Please design the hoop that joins two legs and two feet on one side of a 100 kg spraying drone. We need 100,000 a year.

Datum: the middle of the hoop, x aft, y up in its plane, which leans 7° so that the feet stand outward.
- Leg sockets, bored 24.3 and 42 deep, end at (-353, 317), leaning 10° aft, and at (236, 445), leaning 20° forward. An M5 bolt crosses each, 24 from its end, square to the plane.
- Foot shoes, bored 24 on a 60 mm centreline radius, have the lowest points of that centreline at (±321, -87).
- Brace clamps, bored 24 and 50 long, sit at (-379, 168) and (351, 132).

The ground lies at y = -102. Keep 75 mm clear of it over the middle 250 mm. Each foot takes 490 N upward on landing, in mud and spray.

One continuous tube can form both legs and feet and tie them together, with no joints near the ground. The sockets and clamps set its diameter at 24 mm.

With a 1.5 mm wall the section modulus is 562 mm³. The worst place is the mouth of the rear socket, about 92 mm sideways from the foot's load: 490 N × 92 mm / 562 mm³ = 80 MPa. 6061-T6 yields near 240 MPa, which leaves room for a landing on two feet.

The shoes ask for a 60 mm bend radius, so I use it for every bend and one bending die makes them all. The tube is bent in the softer T4 temper and then aged to T6, because the hardened alloy could crack in so tight a bend. All bends lie in one plane.

The middle is straight for 266 mm and drops to the feet on 29° ramps, which leaves about 90 mm under it. The 5.2 mm bolt holes are drilled after bending, so that they stand square to the finished plane.

The part in FreeCAD (millimetres):

```python
"""Landing hoop."""

import math
import FreeCAD as App
import Part
from FreeCAD import Vector

Z = Vector(0, 0, 1)
SIDES = (1, -1)  # the hoop's ends: rear, front
HOOP_D = 24
HOOP_WALL = 1.5
HOOP_R = 60
HOOP_MIDDLE = 266
RAMP = 29
RAMP_L = 148.5
HOOP_BENDS = {-1: (101, 66, 28, 275), 1: (113, 50, 26, 428)}  # foot bend, shin, knee bend, leg; front and rear
LEG_BOLT = 24


def sin(degrees):
    return math.sin(math.radians(degrees))


def cos(degrees):
    return math.cos(math.radians(degrees))


def hoop_half(end):
    """Straights and bends from the middle to the front (-1) or rear (1) end."""
    foot, shin, knee, leg = HOOP_BENDS[end]
    return [(HOOP_MIDDLE / 2, -RAMP), (RAMP_L, foot), (shin, knee), (leg, 0)]


def hoop_path(end):
    """The points of each straight (two) and bend (three), from the middle outwards."""
    runs, here, heading = [], Vector(0, 0, 0), 0

    def ahead(a):
        return Vector(end * cos(a), sin(a), 0)

    for length, bend in hoop_half(end):
        corner = here + ahead(heading) * length
        runs.append([here, corner])
        here = corner
        if bend:
            halfway = here + ahead(heading + bend / 4) * (2 * HOOP_R * sin(abs(bend) / 4))
            finish = here + ahead(heading + bend / 2) * (2 * HOOP_R * sin(abs(bend) / 2))
            runs.append([here, halfway, finish])
            here, heading = finish, heading + bend
    return runs


def leg_top(end):
    """The leg's end point and the direction up the leg."""
    bottom, top = hoop_path(end)[-1]
    return top, (top - bottom).normalize()


def path_edge(points):
    curve = Part.Arc(*points) if len(points) == 3 else Part.LineSegment(*points)
    return curve.toShape()


front, rear = hoop_path(-1), hoop_path(1)
middle = [front[0][1], rear[0][1]]
runs = [run[::-1] for run in front[:0:-1]] + [middle] + rear[1:]
path = Part.Wire([path_edge(run) for run in runs])


def swept(radius):
    """A round bar along the whole path, from the front leg's top to the rear's."""
    top, up = leg_top(-1)
    profile = Part.Wire([Part.makeCircle(radius, top, up * -1)])
    return path.makePipeShell([profile], True, False)


hoop = swept(HOOP_D / 2).cut(swept(HOOP_D / 2 - HOOP_WALL))

for end in SIDES:
    top, up = leg_top(end)
    base = top - up * LEG_BOLT - Z * (HOOP_D / 2 + 1)
    hoop = hoop.cut(Part.makeCylinder(5.2 / 2, HOOP_D + 2, base, Z))

result = hoop
Part.show(result)
```
